Please design the stand for a desk-top robotic hand; we need 50 a year. The datum is the wrist's centre, 46 mm above the desk, with x toward the little finger and y toward the palm.

The hand weighs about 360 g and leans 13 degrees toward its palm. Its wrist is about 55 x 36 mm, and the joint face tilts 5 degrees sideways. The palm is hollow there, with 2 mm walls and a flat pad at y = 17. Two 2.5 mm screws come through that pad at x = -4 and 9, 5 mm up the hand. Two cover screws pass across the same space at x = -16 and 20, 3 and 4.5 mm up, into bosses that end at y = 3. A 14 mm grommet sits at x = 33, y = 1, 10 mm up, with a cable tie just inside it.

A finger can hold 0.1 kg at y = 137, and the thumb the same 170 mm to the side. The foot may cover 220 x 150 mm. Use is indoors.

The farthest finger load sets the foot. Two toes run 162 mm from the column's axis, 44 degrees apart, and end 138 mm ahead of the wrist. The load at 137 mm therefore just stays over the base.

I print it in PLA, upright on its sole, with support under the wrist. The column tapers from 70 x 62 mm at the desk to the wrist's outline. It is hollow and open below, with 3 mm walls, because the load is small. Each toe falls from about 30 mm high at the column to 10 mm near its end, as the bending does.

A solid spigot, 14 mm deep, rises into the palm against its pad. It takes the two screws in 2 mm pilots, lets the cover screws through and is cut away round the grommet.

The toes alone don't cover the side load on the thumb. With the thumb right out, the 0.1 kg hangs about 120 mm outside the line from the column to the toe on the thumb's side, which makes 12 kg mm. So the other toe carries a weight: 50 mm of 25 mm square steel bar, 0.245 kg, laid against its inner side near the end. The bar's middle lies about 94 mm inside that line and gives 23 kg mm against the 12.

A 2.5 x 200 mm cable tie holds the bar, through a 4 mm hole across the toe, 135 mm from the column's axis. Round the whole toe, the tie would lie under the sole and slip off the falling end. The bar stays on; without it, the foot must be held before the thumb is loaded.

CAD program (FreeCAD, mm):

```python
"""Stand. The column that carries the wrist, and its foot, which reaches under the leaning hand.
The origin lies on the desk, 46 mm below the wrist's centre."""

import math
import FreeCAD as App
import Part
from FreeCAD import Vector

WALL = 2
PLAY = 0.2  # between faces that slide
LARGE_PILOT, LARGE_CLEAR = 2, 2.7  # for 2.5 mm tapping screws
WRIST_Z = 46
LEAN = 13
WRIST_TILT = 5
SEAM_Y = 3
PALM_ROWS = [(-8, -25, 28, -15, 20, (3, 3), SEAM_Y), (8, -27.5, 33, -16.5, 22, (3.2, 3), SEAM_Y), (28, -29.5, 37, -17.5, 23, (3.8, 3), SEAM_Y),
             (52, -33.5, 43, -18.5, 23, (4.5, 3), SEAM_Y), (76, -38, 45, -20, 23, (6, 4.2), SEAM_Y), (98, -40, 45.5, -20.5, 23, (6, 4.5), SEAM_Y),
             (124, -40, 45.5, -20.5, 23, (6, 4.5), SEAM_Y)]
COVER_SCREWS = [(-16, 3), (20, 4.5)]
STAND_SCREWS = [(-4, 5), (9, 5)]
SPIGOT_TOP = 10
SPIGOT_FRONT = 17
SCREW_SEAT = 19
OUTLET_AT = (33.1, 1, 10)
GROMMET_D = 14
COLUMN_AT, COLUMN_SIZE, STAND_TURN = (4.5, -12), (70, 62), 22
STAND_WALL = 3
FIN_L, FIN_SHOULDER, FIN_HEIGHTS, FIN_WIDTHS = 162, 150, (35, 10), (11, 6)
FIN_TURNS = (STAND_TURN, -STAND_TURN)
TIE_HOLE = (135, 5, 4)  # across the toe away from the thumb: distance from the column's axis, height and diameter

X = Vector(1, 0, 0)
Y = Vector(0, 1, 0)
Z = Vector(0, 0, 1)
BACK = Vector(0, -1, 0)


def sin(degrees):
    return math.sin(math.radians(degrees))


def cos(degrees):
    return math.cos(math.radians(degrees))


def placed(shape, place):
    return shape.transformed(place.toMatrix())


def block(x, y, z):
    """A box between three pairs of limits."""
    return Part.makeBox(x[1] - x[0], y[1] - y[0], z[1] - z[0], Vector(x[0], y[0], z[0]))


def holes(listed):
    """Holes given as (mouth, direction, diameter, depth)."""
    return [Part.makeCylinder(d / 2, depth, mouth, along) for mouth, along, d, depth in listed]


def webbed(y0, r0, y1, r1):
    """A face between two circles on the Y axis, joined along their tangents."""
    spread = math.acos((r0 - r1) / (y1 - y0))
    dx, dy = math.sin(spread), math.cos(spread)
    a, b = Vector(r0 * dx, y0 + r0 * dy, 0), Vector(r1 * dx, y1 + r1 * dy, 0)
    c, d = Vector(-b.x, b.y, 0), Vector(-a.x, a.y, 0)
    edges = [Part.LineSegment(a, b).toShape(), Part.Arc(b, Vector(0, y1 + r1, 0), c).toShape(),
             Part.LineSegment(c, d).toShape(), Part.Arc(d, Vector(0, y0 - r0, 0), a).toShape()]
    return Part.Face(Part.Wire(edges))


def across_x(corners, x):
    """A profile in (y, z), extruded between two x."""
    points = [Vector(x[0], y, z) for y, z in corners]
    return Part.Face(Part.makePolygon(points + points[:1])).extrude(Vector(x[1] - x[0], 0, 0))


def spline(points, start, end):
    """A cubic curve through points at the parameters 0, 1, 2..., with the given derivatives at its ends."""
    first, last = points[0] + start * (1 / 3), points[-1] - end * (1 / 3)
    inner = points[1:-1]
    inner[0] = inner[0] - first * 0.25
    inner[-1] = inner[-1] - last * 0.25
    count = len(inner)
    diagonal = [7 / 12] + [2 / 3] * (count - 2) + [7 / 12]
    for i in range(1, count):
        factor = 1 / (6 * diagonal[i - 1])
        diagonal[i] -= factor / 6
        inner[i] = inner[i] - inner[i - 1] * factor
    inner[-1] = inner[-1] * (1 / diagonal[-1])
    for i in reversed(range(count - 1)):
        inner[i] = (inner[i] - inner[i + 1] * (1 / 6)) * (1 / diagonal[i])
    curve = Part.BSplineCurve()
    curve.buildFromPolesMultsKnots([points[0], first, *inner, last, points[-1]], [4] + [1] * count + [4],
                                   [float(k) for k in range(len(points))], False, 3)
    return curve.toShape()


def section(z, x0, x1, y0, y1, n, mid, side=0):
    """An outline across Z; n is 2 for an ellipse and 6 for nearly a rectangle, above and below mid. side keeps one half."""
    x, half, edges = (x0 + x1) / 2, (x1 - x0) / 2, []
    for high, power in zip((y1 - mid, y0 - mid), n):
        turns = [k * 180 / 400 for k in range(401)]
        rise = [sin(t) ** (2 / power) if 0 < t < 180 else 0 for t in turns]
        fine = [Vector(x + half * math.copysign(abs(cos(t)) ** (2 / power), cos(t)), mid + high * r, z) for t, r in zip(turns, rise)]
        run = [0]
        for a, b in zip(fine, fine[1:]):
            run.append(run[-1] + (b - a).Length)
        points = [fine[0]]
        for k in range(1, 12):
            s = run[-1] * k / 12
            i = sum(r <= s for r in run) - 1
            points.append(fine[i] + (fine[i + 1] - fine[i]) * ((s - run[i]) / (run[i + 1] - run[i])))
        points.append(fine[-1])
        tangent = Vector(0, math.copysign(run[-1] / 12, high), 0)
        edges.append(spline(points, tangent, tangent * -1.0))
    if side:
        edges = [edges[side < 0], Part.LineSegment(Vector(x0, mid, z), Vector(x1, mid, z)).toShape()]
    return Part.Wire(edges)


def evenly(rows, count):
    """Rows at even steps, on curves that pass through the given ones without overshooting."""
    flat = [(*r[:5], *r[5], r[6]) for r in rows]
    steps = [math.hypot(b[0] - a[0], max(abs(v - u) for u, v in zip(a[1:5], b[1:5]))) for a, b in zip(flat, flat[1:])]
    rates = [[(v - u) / h for u, v in zip(a, b)] for a, b, h in zip(flat, flat[1:], steps)]
    slopes = [rates[0], *([2 * p * q / (p + q) if p * q > 0 else 0 for p, q in zip(a, b)] for a, b in zip(rates, rates[1:])), rates[-1]]
    out = []
    for i in range(count):
        s, k = i * sum(steps) / (count - 1), 0
        while k < len(steps) - 1 and s > steps[k]:
            s, k = s - steps[k], k + 1
        t, h = s / steps[k], steps[k]
        r = [(1 + 2 * t) * (1 - t) ** 2 * a + t * (1 - t) ** 2 * h * p + t * t * (3 - 2 * t) * b + t * t * (t - 1) * h * q
             for a, b, p, q in zip(flat[k], flat[k + 1], slopes[k], slopes[k + 1])]
        out.append((*r[:5], (r[5], r[6]), r[7]))
    return out


def palm_skin(inset=0, side=0):
    """The body of the hand, or the room that lies inset under its skin; side 1 is the palm's half and -1 the back's."""
    rows = [(z, x0 + inset, x1 - inset, y0 + inset, y1 - inset, n, mid - side * (inset > 0)) for z, x0, x1, y0, y1, n, mid in PALM_ROWS]
    return Part.makeLoft([section(*row, side) for row in evenly(rows, 10)], True, False, False, 8)


HAND = App.Placement(Vector(0, 0, WRIST_Z), App.Rotation(X, -LEAN))
WRIST = App.Placement(Vector(0, 0, -2), App.Rotation(Y, -WRIST_TILT))  # the plane between stand and hand
STAND = App.Placement(Vector(*COLUMN_AT, 0), App.Rotation(Z, STAND_TURN))

wrist = evenly(PALM_ROWS, 34)[1][1:]


def column(inset, low, high):
    wide, deep = (size / 2 - inset for size in COLUMN_SIZE)
    x0, x1, y0, y1, n, mid = wrist
    floor = placed(section(low, -wide, wide, -deep, deep, (2.5, 2.5), 0), STAND)
    top = placed(section(high, x0 + inset, x1 - inset, y0 + inset, y1 - inset, n, mid), HAND * WRIST)
    return Part.makeLoft([floor, top], True, False, False, 8)


fin = across_x([(0, 0), (FIN_L, 0), (FIN_L, 1.5), (FIN_SHOULDER, FIN_HEIGHTS[1]), (0, FIN_HEIGHTS[0])], (-10, 10))
root, tip = (width / 2 for width in FIN_WIDTHS)
fin = fin.common(webbed(0, root, FIN_L - tip - 0.2, tip).extrude(Vector(0, 0, 50)))

spigot = across_x([(SEAM_Y, -10), (SPIGOT_FRONT, -10), (SPIGOT_FRONT, SPIGOT_TOP - 1), (SPIGOT_FRONT - 1, SPIGOT_TOP), (SEAM_Y, SPIGOT_TOP)], (-40, 40))
spigot = spigot.common(palm_skin(WALL + PLAY, 1))
spigot = spigot.cut(placed(block((-60, 60), (-60, 60), (-30, -1)), WRIST))
spigot = spigot.cut(holes([(Vector(x, SEAM_Y, z), Y, LARGE_CLEAR, 30) for x, z in COVER_SCREWS]))
spigot = spigot.cut(holes([(Vector(x, SCREW_SEAT, z), BACK, LARGE_PILOT, 11) for x, z in STAND_SCREWS]))
spigot = spigot.cut(block((OUTLET_AT[0] - 9.5, 40), (0, OUTLET_AT[1] + GROMMET_D / 2 + 0.6), (OUTLET_AT[2] - GROMMET_D / 2 - 0.6, 20)))  # room for grommet and tie

stand = column(0, 0, 0)
for turn in FIN_TURNS:
    stand = stand.fuse(placed(fin, App.Placement(Vector(*COLUMN_AT, 0), App.Rotation(Z, turn))))
toe = App.Placement(Vector(*COLUMN_AT, 0), App.Rotation(Z, FIN_TURNS[1]))
along, up, d = TIE_HOLE
stand = stand.cut(holes([(toe.multVec(Vector(-10, along, up)), toe.Rotation.multVec(X), d, 20)]))  # its tie holds the steel bar that balances the thumb's load
hollow = column(STAND_WALL, -1, -STAND_WALL)
stand = stand.cut(hollow)
stand = stand.fuse(placed(spigot, HAND)).removeSplitter()

result = stand
Part.show(result)
```
